We need the upper end stop for the piston rod of a valve actuator. It sits in the middle of the cylinder's top cover, outdoors, and must keep 10 bar in.

Datum is the top face of the cover's boss. The cover has a bore of 33.6 mm for the first 6 mm, then an M33 x 2 thread down to 38 mm, where the air space begins. Round the mouth is a seat 42.4 mm across and 2.8 mm deep for an O-ring 33 x 3.5.

At the top of its stroke the rod's flat end, 27 mm across, must stop 48 mm below the datum. It can arrive with 77 kN behind it. Above the cover, 40 mm are free. We need 300 a year.

One screw can be stop and plug together. It is turned from stainless 304 bar and passivated, as its head stands in the rain.

The shank is 48 mm long under the head, which puts its end exactly where the rod has to stop. A 2 mm chamfer leaves an end face of 29 mm, so the rod's 27 mm face bears fully: 77,000 N / 573 mm² = 134 MPa. The M33 x 2 thread engages over the cover's whole 32 mm.

The hexagon is 50 mm across flats and 20 mm high. Its flat underside covers the O-ring's seat with 3.8 mm to spare at the flats and rests metal to metal on the boss. That fixes both the stop's position and the O-ring's squeeze, 0.7 mm of 3.5. Thread adhesive keeps the screw from working loose under the rod's blows.

The model, in FreeCAD:

```python
"""Limit screw."""

import math
import FreeCAD as App
import Part
from FreeCAD import Vector

STROKE = 120
HEX_HEAD = {6: (10, 4), 8: (13, 5.3), 10: (16, 6.4), 12: (18, 7.5), 16: (24, 10), 33: (50, 20)}  # across flats, height
YOKE_H = 415
HOUSING_H = 100
COVER_H = 86
SPACER_H = 141
BARREL_H = 220
SPIGOT_H = 14
BASE_T, BASE_PAD_H = 25, 5
TOP_BOSS_H = 48
STEM_THREAD = 33
ROD_TOP_L = 86
COVER_Z = YOKE_H + HOUSING_H
SPACER_Z = COVER_Z + COVER_H
SPACER_TOP_Z = SPACER_Z + SPACER_H
BARREL_Z = SPACER_TOP_Z + BASE_PAD_H + BASE_T
TOP_Z = BARREL_Z + BARREL_H
PISTON_Z = BARREL_Z + SPIGOT_H
LIMIT_SCREW_L = TOP_Z + TOP_BOSS_H - PISTON_Z - ROD_TOP_L - STROKE


def hexagon(flats, height):
    """A hexagon on z = 0 with its corners chamfered at 30 degrees."""
    r, drop = flats / 2, flats / 10 * math.tan(math.radians(30))
    profile = [(0, 0), (1.2 * r, 0), (1.2 * r, height - drop), (r - 0.01, height), (0, height), (0, 0)]
    envelope = Part.Face(Part.makePolygon([Vector(x, 0, z) for x, z in profile])).revolve(
        Vector(0, 0, 0), Vector(0, 0, 1), 360
    )
    corner_r = r / math.cos(math.radians(30))
    corners = [
        Vector(corner_r * math.cos(math.radians(60 * i)), corner_r * math.sin(math.radians(60 * i)), 0)
        for i in range(6)
    ]
    prism = Part.Face(Part.makePolygon(corners + corners[:1])).extrude(Vector(0, 0, height))
    return prism.common(envelope)


shank = Part.makeCylinder(STEM_THREAD / 2, LIMIT_SCREW_L, Vector(0, 0, -LIMIT_SCREW_L))
end_edges = [e for e in shank.Edges if e.BoundBox.ZMax < -LIMIT_SCREW_L + 0.1]
shank = shank.makeChamfer(2, end_edges)

result = hexagon(*HEX_HEAD[STEM_THREAD]).fuse(shank).removeSplitter()
Part.show(result)
```
